A vacuum gripper's hollow aluminium bar, 130 × 54 mm outside, needs a lid on each end; with two bars to a gripper that is 800 lids a year. The bar holds −0.6 bar, and its hollow is about 124 × 46 mm. Four M5 threads wait in its end face, 117 mm apart across and 41 mm in height, centred. A rubber gasket 1 mm thick lies between and should be squeezed evenly to 0.8. The lid must not stand out past the bar's sides, since cartons pass close by, and it comes off when the ejector inside is changed.

Vacuum pulls the lid on with only 0.06 MPa × 124 × 46 = 340 N, so strength is no question. The gasket is: it must stay squeezed midway between screws that are 117 mm apart. I make the lid 6 mm thick. Bending stiffness goes with the cube of thickness, so 3 mm would bow eight times as far under the same gasket pressure. Yet with four screws even 6 mm is not enough. Rubber of 60 Shore A, about 4 MPa, presses with at least 0.8 MPa when squeezed by a fifth; on the 53 − 46 = 7 mm of wall that the lid covers above and below the hollow that is 5.6 N per mm of length. If that pressure held, it would bow the lid by 5 × 5.6 × 117⁴ / (384 × 70,000 × 53 × 6³ / 12) = 0.20 mm. It fades as the lid lifts, so the bow settles at about 0.2 × 0.20 / (0.2 + 0.20) = 0.10 mm. That is still half the squeeze of 0.2 lost midway, and the vacuum takes back only about 0.05. So the lid takes two more M5 screws, midway along the long sides and 41 mm apart in height. I ask the bar's designer for their threads in each end face, where the bar must be at least 11 mm thick above and below to hold them and still let the ejector out, and the gasket's designer for two Ø5.5 holes to match. Even under the full pressure, half the span bows only a sixteenth as far, 0.20 / 16 = 0.013 mm.

The outline is 129 × 53 mm, with 1 mm corners, and so lies 0.5 mm inside the bar's all round. The holes leave the screws 0.25 mm of play, and a lid of the bar's own 130 × 54 mm could stand out that far past a side. Six plain Ø5.5 holes take the M5 screws.

It is a flat piece of 6061-T6, cut by laser, drilled, tumbled to take the burrs off the sealing face, and anodised black. With no pocket or step it fits either end and either way round.

CAD program (build123d, mm):

```python
"""Bar end."""

from build123d import *

CLEAR = {3: 3.4, 4: 4.5, 5: 5.5, 6: 6.6, 8: 9, 10: 11, 12: 13.5, 16: 17.5}
BAR_W = 130
BAR_H = 54
BAR_PORT = 6.5
END_T = 6
END_INSET = 0.5  # keeps the lid inside the bar's sides, whatever the screws' play


def grid(a, b):
    return [(x * a / 2, y * b / 2) for x in (-1, 1) for y in (-1, 1)]


END_HOLES = grid(BAR_W - 2 * BAR_PORT, BAR_H - 2 * BAR_PORT)
END_HOLES += [(0, side * (BAR_H / 2 - BAR_PORT)) for side in (-1, 1)]  # midway, to keep the gasket squeezed
t = END_T
open_middle = False

with BuildPart() as end:
    with BuildSketch():
        RectangleRounded(BAR_W - 2 * END_INSET, BAR_H - 2 * END_INSET, 1)
        with Locations(*END_HOLES):
            Circle(CLEAR[5] / 2, mode=Mode.SUBTRACT)
        if open_middle:
            RectangleRounded(BAR_W - 4 * BAR_PORT, BAR_H - 28, 3, mode=Mode.SUBTRACT)
    extrude(amount=t)

result = end.part
```
